- Closes the neck of a globe valve, carries the stem's thread and holds the packing.
- Heights are from the neck's faced end, up positive.
- Neck: M50 × 1.5, 15 mm deep, 58 mm outside; joint tightened to 120 N m without a gasket.
- Stem: thread Tr 18 × 3, 13 mm shank, 12 mm travel. Its thread ends at +6.5 when shut and +18.5 when open. A cone on it, 30° to the axis and 13 to 14.4 mm across, must stop and seal at full lift, its small end at +28.7.
- Disc assembly rises to −14.5.
- Packing: three 13 × 21 × 4 mm rings, 3.5 mm high when squeezed, under a 20.85 mm gland.
- Packing nut: M30 × 1.5; its foot starts at +32 and needs 2.5 mm of travel.
- Thrust 7 kN upward; 10 bar, tested at 15; steam to 120 °C.
- Yearly need: 20,000.

Forging suits this piece: it is thick, round and tight under pressure, and 20,000 a year repay the dies. It is brass CW617N, forged along its axis. The spigot, stem thread and back seat are cut in one chucking, so they run true to each other.

The spigot is 12.5 mm long and clears the raised disc assembly by 2 mm. The stem thread runs up to +16. With the valve shut, five full turns still engage and bear 18 MPa at 7 kN. Above it a 19 mm chamber takes the end of the stem's thread, with 3.5 mm to spare, and holds grease.

Next come the 30° back seat, a 13.2 mm guide and a 21 mm packing box, 14 mm deep: 10.5 mm for the squeezed rings and 3.5 mm for the gland's nose. A 34 mm hexagon with 1.5° of draft takes the spanner. Reliefs end both outside threads.

CAD program (CadQuery, mm):

```python
"""Bonnet."""

import cadquery as cq
from math import ceil, cos, radians, tan

LEAD_IN, CHAMFER = 1, 0.5  # on male threads and on other edges
HEX_CHAMFER = 30  # angle at the corners of turned hexagons
NECK_TOP = 50
NECK_THREAD_D = 50
SEAT_Z, SEAT_ANGLE = 2, 30  # seat and back seat have the same angle
FLANGE_D, FLANGE_RIM, FLANGE_HEIGHT, FLANGE_FLAT_D = 63, 4.2, 6, 42
FLANGE_ROUND = 1.5
BONNET_AF, BONNET_DRAFT = 34, 1.5
BONNET_FILLET = 1  # at the root of the forged hexagon
BONNET_TURN = 19  # of its front corner, as tightened
COVE_Z, COVE_R = 23, 4
COLLAR_D, COLLAR_TOP = 30, 28.5  # the collar goes on as the M30 x 1.5 thread
COLLAR_GROOVE = 1  # at the end of that thread
BONNET_TOP = 44
SPIGOT = 12.5
RELIEF, RELIEF_DEPTH = 2.5, 1.1  # behind the fine threads
DRIVE_D, DRIVE_PITCH, DRIVE_ANGLE = 18, 3, 30  # trapezoidal stem thread Tr 18 x 3, which locks itself
DRIVE_CLEAR = 0.25
BONNET_GROOVE = 1
CHAMBER_D, CHAMBER_FROM, CHAMBER_TO = 19, 16, 22  # that thread runs out into it; packed with waterproof grease
BACK_SEAT_Z = 28.5
GUIDE_D = 13.2
BOX_D, BOX_FLOOR = 21, 30  # stuffing box
SOCKET_FLOOR = 3
TURNS, BACKED_OFF = 4, 0.5  # seat to back seat; left half a turn short of the back seat
DRIVE_FROM = 15
STROKE = TURNS * DRIVE_PITCH
SEAT_SLOPE = tan(radians(SEAT_ANGLE))
HEX_SLOPE = tan(radians(HEX_CHAMFER))
DISC_Z = SEAT_Z + STROKE - BACKED_OFF * DRIVE_PITCH
STEM_Z = DISC_Z + SOCKET_FLOOR
DRIVE_DEPTH = DRIVE_PITCH / 2 + DRIVE_CLEAR
DRIVE_MESH = STEM_Z + DRIVE_FROM - NECK_TOP + DRIVE_PITCH * (180 + BONNET_TURN - 90) / 360  # the bonnet's groove starts at the stem's first ridge


def section(points):
    """A closed outline in the XZ plane."""
    return cq.Workplane("XZ").polyline(points).close()


def turned(points):
    """The section revolved about the Z axis."""
    return section(points).revolve(360, (0, 0, 0), (0, 1, 0))


def turned_round(points, radius):
    """The section revolved about the Z axis, with a radius at its second highest corner."""
    profile = cq.Sketch().polygon(points + points[:1]).vertices(">>Y[-2]").fillet(radius).reset()
    return cq.Workplane("XZ").placeSketch(profile).revolve(360, (0, 0, 0), (0, 1, 0))


def drive_grooves(root, mouth, width, start, end):
    """The turns of the stem thread's groove from start to end; it is so wide at the radius root and opens toward the radius mouth."""
    flare = width / 2 + abs(mouth - root) * tan(radians(DRIVE_ANGLE / 2))
    helix = cq.Wire.makeHelix(DRIVE_PITCH, DRIVE_PITCH, root)
    groove = section([(root, -width / 2), (root, width / 2), (mouth, flare), (mouth, -flare)]).sweep(helix, isFrenet=True)
    return [groove.translate((0, 0, start + turn * DRIVE_PITCH)) for turn in range(-1, ceil((end + width - start) / DRIVE_PITCH))]


def make_bonnet_hexagon(top):
    """The forged hexagon with its draft and root fillet, on a pad of the flange."""
    pad = cq.Workplane("XY", origin=(0, 0, FLANGE_HEIGHT - FLANGE_RIM)).circle(FLANGE_FLAT_D / 2).extrude(FLANGE_RIM)
    hexagon = (
        cq.Workplane("XY", origin=(0, 0, FLANGE_HEIGHT))
        .polygon(6, BONNET_AF / cos(radians(30)))
        .extrude(top - FLANGE_HEIGHT, taper=BONNET_DRAFT)
    )
    return pad.union(hexagon).faces("|Z").edges("not %CIRCLE").edges("<Z").fillet(BONNET_FILLET)


spigot, flange, collar, flat = NECK_THREAD_D / 2, FLANGE_D / 2, COLLAR_D / 2, FLANGE_FLAT_D / 2
core, guide, chamber = (DRIVE_D - DRIVE_PITCH) / 2, GUIDE_D / 2, CHAMBER_D / 2

flange_body = turned_round(
    [(0, -SPIGOT), (spigot - LEAD_IN, -SPIGOT), (spigot, LEAD_IN - SPIGOT), (spigot, -RELIEF),
     (spigot - RELIEF_DEPTH, -RELIEF), (spigot - RELIEF_DEPTH, 0), (flange - CHAMFER, 0), (flange, CHAMFER),
     (flange, FLANGE_RIM), (flat, FLANGE_HEIGHT), (0, FLANGE_HEIGHT)], FLANGE_ROUND)
collar_body = turned([(0, COLLAR_TOP), (collar - RELIEF_DEPTH, COLLAR_TOP), (collar - RELIEF_DEPTH, COLLAR_TOP + COLLAR_GROOVE),
                      (collar, COLLAR_TOP + COLLAR_GROOVE), (collar, BONNET_TOP - LEAD_IN), (collar - LEAD_IN, BONNET_TOP), (0, BONNET_TOP)])

# collar, with a cove that runs out over the hexagon's corners
cove = turned_round(
    [(collar, COLLAR_TOP), (collar, COVE_Z), (flat, COVE_Z - (flat - collar) * HEX_SLOPE), (flat, COLLAR_TOP)], COVE_R)

# stem thread, chamber, back seat, guide and stuffing box
bore = turned([(0, -SPIGOT), (DRIVE_D / 2 + CHAMFER, -SPIGOT), (core, DRIVE_PITCH / 2 + CHAMFER - SPIGOT), (core, CHAMBER_FROM),
               (chamber, CHAMBER_FROM), (chamber, CHAMBER_TO), (core, CHAMBER_TO),
               (core, BACK_SEAT_Z - (core - guide) / SEAT_SLOPE), (guide, BACK_SEAT_Z), (guide, BOX_FLOOR), (BOX_D / 2, BOX_FLOOR),
               (BOX_D / 2, BONNET_TOP - CHAMFER), (BOX_D / 2 + CHAMFER, BONNET_TOP), (0, BONNET_TOP)])

bonnet = make_bonnet_hexagon(COLLAR_TOP).union(flange_body).union(collar_body).cut(cove).cut(bore)
for groove in drive_grooves(core + DRIVE_DEPTH, core - CHAMFER, BONNET_GROOVE, DRIVE_MESH, CHAMBER_FROM):
    bonnet = bonnet.cut(groove)

result = bonnet
```
